In an ironless linear motor, three flat coils stand still between two moving rows of magnets. This part makes them one rigid blade and joins it to a bar that carries thrust and heat away. x runs along the travel, y across it, z from the coils' mid-plane.
- Coils: 25 x 48 x 5.5 mm, outer corners of 12 mm radius, eyes 3 x 26 mm; at x -27, 0 and 27, y -35.5 to 12.5.
- Bar: groove 86 mm long, y -37.5 to -25.5, with 5.5 mm of height between its insulating liners.
- Magnet faces: z ±3.25, bending in by 0.07 mm. At least 0.4 mm of air must remain.
- The track's spine moves past at y 15.5.
- Three thermistors, 2 mm in diameter and 5 mm long, upright at x -39.5, -12.5 and 14.5, y -28.5, from z 0.25 downwards. They pass through slots in the lower liner, 2.6 mm wide, and in the bar below it, 3.6 mm wide. Each must touch its coil.
- 100 N along x; 9 W of heat; 48 V.
- 300 a year.

Only something liquid can fill the spaces between coils, liners and bar, so the blade is cast in epoxy, under vacuum to keep out bubbles.

It is 5.5 mm thick, flush with the coils. Any resin over their faces would use up the 0.5 mm of air. Between the coils there are 2 mm of resin, and another 2 mm in front of them, which leaves 1 mm to the moving spine. At the ends 3.5 mm fill the groove to the bar's full length.

At the groove's mouth the resin alone measures 12 x 5.5 mm. Even without help from the copper, 100 N gives 100 / 66 = 1.5 MPa of shear.

The coils' eyes stay open, because pins of the mould go through them and hold the coils at their pitch. Three pockets, 3 mm deep from the lower face, take the thermistors. They break into the coils' outline, so no resin separates bead and winding.

The part in FreeCAD (millimetres):

```python
"""Coil potting. Resin round the coils and into the bar's groove; the mould's pins keep the coils' eyes open."""

import FreeCAD as App
import Part
from FreeCAD import Vector


def row(count, pitch):
    return [(i - (count - 1) / 2) * pitch for i in range(count)]


POLE_PITCH = 20.25
COIL_EYE, COIL_EYE_R, COIL_BUILD, COIL_T, COIL_Y = (3, 26), 1, 11, 5.5, -11.5
COIL_XS = row(3, POLE_PITCH * 4 / 3)
BAR_L = 86
BAR_GROOVE = -37.5
POTTING_EDGE = 14.5
LEAD_Y = -28.5
THERMISTOR = (2, 5)
THERMISTOR_SUNK = 3
THERMISTOR_XS = [x - COIL_EYE[0] / 2 - COIL_BUILD for x in COIL_XS]  # each bead lies against the corner of its coil


def coil(x):
    """The room for a coil, through the whole potting."""
    width, length = [size + 2 * COIL_BUILD for size in COIL_EYE]
    box = Part.makeBox(width, length, 2 * COIL_T, Vector(x - width / 2, COIL_Y - length / 2, -COIL_T))
    corners = [e for e in box.Edges if e.BoundBox.ZLength > COIL_T]
    return box.makeFillet(COIL_EYE_R + COIL_BUILD, corners)


def slot(start, end, width, depth):
    """A slot between the centres of its two round ends, going up from them."""
    along = (end - start).normalize() * (width / 2)
    side = Vector(-along.y, along.x, 0)
    wire = Part.Wire([
        Part.LineSegment(start + side, end + side).toShape(),
        Part.Arc(end + side, end + along, end - side).toShape(),
        Part.LineSegment(end - side, start - side).toShape(),
        Part.Arc(start - side, start - along, start + side).toShape(),
    ])
    return Part.Face(wire).extrude(Vector(0, 0, depth))


potting = Part.makeBox(BAR_L, POTTING_EDGE - BAR_GROOVE, COIL_T, Vector(-BAR_L / 2, BAR_GROOVE, -COIL_T / 2))
for x in COIL_XS:
    potting = potting.cut(coil(x))
for x in THERMISTOR_XS:
    start = Vector(x, LEAD_Y, -COIL_T / 2)
    potting = potting.cut(slot(start, start + Vector(2 * 1.2, 2 * 0.5, 0), THERMISTOR[0], THERMISTOR_SUNK))

result = potting.removeSplitter()
Part.show(result)
```
